A robot's last axis ends in this part, and tools are screwed to it. Its face is z = 0, positive outward, and follows ISO 9409-1-31.5-4-M5: Ø40 spigot, Ø20 recess, four M5 on Ø31.5 at 45°, and a Ø5 pin hole on the same circle at 0°.

The gear's output ring lies at z = -10. It has a Ø16 bore, M3 threads on Ø31.5 at 90°, 180° and 270°, and a Ø5 pin hole at 0°. A fixed Ø6 steel pipe brings vacuum along the axis and ends at -3.7; the part turns round it and must not leak. A dust seal's lip runs on the outside at Ø40, z -7 to -4. The tool load is 200 N, and the axis gives up to 19 N m. Eighty are needed each year, and tools will be changed often.

The standard fixes the front and the gear fixes the back, 10 mm apart, so the work is in fitting everything between. I turn it from C45: the M5 threads see many tool changes, and the dust seal needs a hard-wearing surface. It is drilled and reamed on the mill, then blackened.

The Ø5 hole is reamed right through. Once the flange is screwed on, one dowel is pushed through from the front and locks it to the gear, and a second one after it locates the tool. At 15.75 mm radius, 19 N m is 1.2 kN, or 61 MPa of shear in the dowel. The rear pilot is Ø15.92, loose enough that pilot and dowel both go in. The three M3 heads sink into Ø6 counterbores 4 deep, between the M5 threads.

Round the pipe, the bore steps from behind to Ø8 for a plain bush and Ø12 for a shaft seal, so the flange turns while the pipe stands still. The Ø20 recess is 4 deep and takes a gasket to the tool.

The part in CadQuery (millimetres):

```python
"""Tool flange."""

import cadquery as cq

LEAD_IN = 0.5  # chamfer on bores, spigots and shaft ends
CLOSE = 0.02  # play of a locating spigot

PILOT = 16  # in the gear's output ring
LINER = 6
SEAL_D, SEAL_WIDTH = 12, 4  # outside and width of the shaft seal
TOOL_PCD, TOOL_PIN, TOOL_RECESS = 31.5, 5, 4
BUSH_SEAT, SEAL_SEAT = -11, -TOOL_RECESS - SEAL_WIDTH  # round the end of the fixed vacuum pipe, whose diameter is LINER
TOOL_PILOT_PLAY = 0.08  # in the gear's output ring, so that the dowel beside it goes in too

pilot_r = (PILOT - TOOL_PILOT_PLAY) / 2
flange_r = (40 - CLOSE) / 2
recess_r = 20 / 2
seal_r = SEAL_D / 2
bush_r = (LINER + 2) / 2
pipe_r = (LINER + 0.5) / 2
c = LEAD_IN

# The (radius, z) corners of the turned shape, anticlockwise, with its outer edges chamfered
half_section = [
    (pilot_r - c, -12),
    (pilot_r, -12 + c),
    (pilot_r, -10),
    (flange_r - c, -10),
    (flange_r, -10 + c),
    (flange_r, -c),
    (flange_r - c, 0),
    (recess_r + c, 0),
    (recess_r, -c),
    (recess_r, -TOOL_RECESS),
    (seal_r + c, -TOOL_RECESS),
    (seal_r, -TOOL_RECESS - c),
    (seal_r, SEAL_SEAT),
    (bush_r + c, SEAL_SEAT),
    (bush_r, SEAL_SEAT - c),
    (bush_r, BUSH_SEAT),
    (pipe_r + 0.3, BUSH_SEAT),  # smaller chamfers on the short bore
    (pipe_r, BUSH_SEAT - 0.3),
    (pipe_r, -12 + 0.4),
    (pipe_r + 0.4, -12),
]

result = (
    cq.Workplane("XZ")
    .polyline(half_section)
    .close()
    .revolve(360, (0, 0, 0), (0, 1, 0))
    .copyWorkplane(cq.Workplane("XY"))
    # tool bolts, M5
    .polarArray(TOOL_PCD / 2, 45, 360, 4)
    .hole(5, 10)
    # dowel
    .pushPoints([(TOOL_PCD / 2, 0)])
    .hole(TOOL_PIN, 10)
    # output bolts, M3, at 90, 180 and 270 degrees
    .polarArray(TOOL_PCD / 2, 90, 180, 3)
    .cboreHole(3.4, 6, 4, 10)
)
```
